The sloped control panel of a laboratory mixer needs one continuous face that seals it and shows the user where to press.

- Panel: flat steel, 382 mm long. Flat from 2.5 to 68 mm below its top edge, and to 186 mm either side of the middle. Welded seams cross it at 184 mm either side.
- Seven switches, x from the middle and y below the top edge: (-58, 43), (-19, 32.5), (-19, 53), (19, 32.5), (19, 53), (58, 32.5), (58, 53). Each sits behind a 12 mm hole. Its button stands 0.5 mm above the panel and travels 0.25 mm.
- Clear panes to be bonded behind it: 89.6 x 16.6 mm at (0, 14.5) for a display with an 84 x 13 mm view, and 7.6 mm square at (-58, 21) for a 3 mm lamp.
- Wiped with 70% ethanol; pressed by gloved fingers.
- 1,000 a year.

A single printed PET film, 0.3 mm thick, bends under a finger and covers all seven switch holes without a joint. At 370 x 62 mm it stays on the flat of the panel and laps 1 mm over each welded seam.

The keys are formed warm over a plate, 0.7 mm high. Their undersides then stand 0.2 mm above the buttons, so the film doesn't hold a switch down. They are 14 or 16 mm across, wider than the 12 mm holes; the larger ones are start, stop and the short-run key.

The openings, 84 x 13 mm and 3 mm round, are smaller than the panes. That leaves a bonding border of at least 1.8 mm around the display and 2.3 mm around the lamp. Openings and outline are cut after forming, so they keep their place relative to the keys. The corners have 1 mm radii.

CAD program (FreeCAD, mm):

```python
"""Overlay: x from the panel's middle, y up the slope from its top edge, so places below the edge are negative; z out from the panel."""

import FreeCAD as App
import Part
from FreeCAD import Vector

CORNER = 1
OVERLAY_L, OVERLAY_W, OVERLAY_T, OVERLAY_Y = 370, 62, 0.3, -34
DISPLAY_Y, VIEW = -14.5, (84, 13)
KEYS = {"short": (-58, -43, 16), "speed up": (-19, -32.5, 14), "speed down": (-19, -53, 14), "time up": (19, -32.5, 14),
        "time down": (19, -53, 14), "stop": (58, -32.5, 16), "start": (58, -53, 16)}  # x, y, diameter
KEY_RISE, LAMP_AT, LAMP_D = 0.7, (-58, -21), 3  # a key stands 0.2 clear of its button


def rounded_plate(length, width, y):
    """A plate of the overlay's thickness with rounded corners, centred on (0, y)."""
    box = Part.makeBox(length, width, OVERLAY_T, Vector(-length / 2, y - width / 2, 0))
    corners = [e for e in box.Edges if e.BoundBox.ZLength > OVERLAY_T / 2]
    return box.makeFillet(CORNER, corners)


overlay = rounded_plate(OVERLAY_L, OVERLAY_W, OVERLAY_Y)
overlay = overlay.cut(rounded_plate(*VIEW, DISPLAY_Y))
overlay = overlay.cut(Part.makeCylinder(LAMP_D / 2, OVERLAY_T, Vector(*LAMP_AT, 0)))

for x, y, d in KEYS.values():  # embossed keys
    key = Part.makeCone(d / 2 + KEY_RISE, d / 2, KEY_RISE, Vector(x, y, OVERLAY_T))
    hollow = Part.makeCone(d / 2 + KEY_RISE, d / 2, KEY_RISE, Vector(x, y, 0))
    overlay = overlay.fuse(key).removeSplitter().cut(hollow)

result = overlay.removeSplitter()
Part.show(result)
```
